We need the stiffener for the back cover of an A4 ring binder. It is shut in between two skins of 0.25 mm soft PVC film, which are welded to each other all round a panel of 260 x 318 mm with 4 mm corners. The weld needs a flat land 1 mm wide along every edge, and the film has to run down to it from the stiffener's faces without tearing.

The ring mechanism is riveted through this piece. Take the panel's centre as datum, with the spine at −x: the two rivets, 3.6 mm thick, stand at x = −111.5 and y = ±139 mm. They carry 1 kg of paper. The piece is never seen and stays dry indoors. It may weigh 150 g at most. Yearly need: 500,000.

Hidden, dry and flat, this piece needs only stiffness at low weight, so I use greyboard. At 2 mm it weighs about 115 g (160 cm³ at 0.72 g/cm³); 3 mm would come to 172 g and miss the limit.

The film has to drop 1 mm from each face to the weld plane. I give it 1.5 mm of run for that, beyond the 1 mm land, so the board stops 2.5 mm inside the panel on every side and measures 255 x 313 mm. Its corners are rounded to 1.5 mm, which keeps them parallel to the panel's and stops them from piercing the film.

A steel-rule die cuts the outline. The two 3.8 mm holes are made after welding, through board and skins together, so they line up. They lie 16 mm from the spine-side edge, which leaves plenty of board round each rivet.

The model, in FreeCAD:

```python
"""Back board."""

import FreeCAD as App
import Part
from FreeCAD import Vector

HEIGHT, PANEL, SPINE = 318, 260, 41  # widths run to the hinge centres
CORNER = 4
BOARD = 2
LAND, SLOPE = 1, 1.5  # weld round each panel, and the film's run from there up to the board
MECHANISM_X = SPINE / 2 + 18.5
RIVET_PITCH, RIVET_HOLE = 278, 3.8
PANEL_X = (PANEL + SPINE) / 2
INSET = LAND + SLOPE
RIVET_YS = (-RIVET_PITCH / 2, RIVET_PITCH / 2)


def make_board(width):
    length, height = width - 2 * INSET, HEIGHT - 2 * INSET
    board = Part.makeBox(length, height, BOARD, Vector(-length / 2, -height / 2, -BOARD / 2))
    corners = [e for e in board.Edges if abs(e.tangentAt(e.FirstParameter).z) > 0.9]
    return board.makeFillet(CORNER - INSET, corners)


holes = [
    Part.makeCylinder(RIVET_HOLE / 2, BOARD + 2, Vector(MECHANISM_X - PANEL_X, y, -BOARD / 2 - 1))
    for y in RIVET_YS
]
result = make_board(PANEL).cut(holes)
Part.show(result)
```
